A cutting table has a plastic dust hood that is clamped to a router's nose for milling. Between such jobs the hood needs a parking place within reach, on a horizontal arm beside the table. This part is that place.

- Arm: steel tube, 80 mm wide with a flat top, painted together with the part.
- Hood: its lower rim rests on the arm. A slit collar, made to clamp on a nose of 26 mm, starts 36 above that rim and is 16 high. One M4 screw closes it.
- The collar must be gripped over its whole height, with the same screw setting as on the router.
- Loads: the hood's own weight, and knocks by hand when it is put on or taken off.
- It must not work loose over the years.
- 120 a year.

The collar is made for a 26 mm nose, so the peg must have that diameter too, paint included; then the clamp screw needs no other setting. Turned to 26 mm bare, it would miss this: a coat of 0.06 to 0.08 mm would make it 26.12 to 26.16 mm, which would hold the collar's slit 0.4 to 0.5 mm further open. So it is turned to 25.86 mm, which gives 25.98 to 26.02 mm with the paint. The collar ends 36 + 16 = 52 mm above the arm. At 56 mm the peg fills it completely and stands 4 mm proud, which shows the hand where to aim.

Both ends have 1 mm chamfers. The upper one leads the collar on, and the lower one makes room for a weld at the foot. Welded to the arm, the peg has no thread that could loosen.

Mild steel S235 suits the weld and the arm's paint. A solid bar weighs only 0.23 kg, so boring it out would add work for no gain. Facing, turning and two chamfers on a lathe finish it.

CAD program (CadQuery, mm):

```python
"""Hood peg."""

import cadquery as cq

PEG_H = 56
SPINDLE_NOSE = 26
COAT = 0.07  # thickness of the paint

r = SPINDLE_NOSE / 2 - COAT  # the paint brings it up to the nose's size

result = (
    cq.Workplane("XY")
    .circle(r)
    .extrude(PEG_H)
    .faces("<Z or >Z")
    .edges()
    .chamfer(1)
)
```
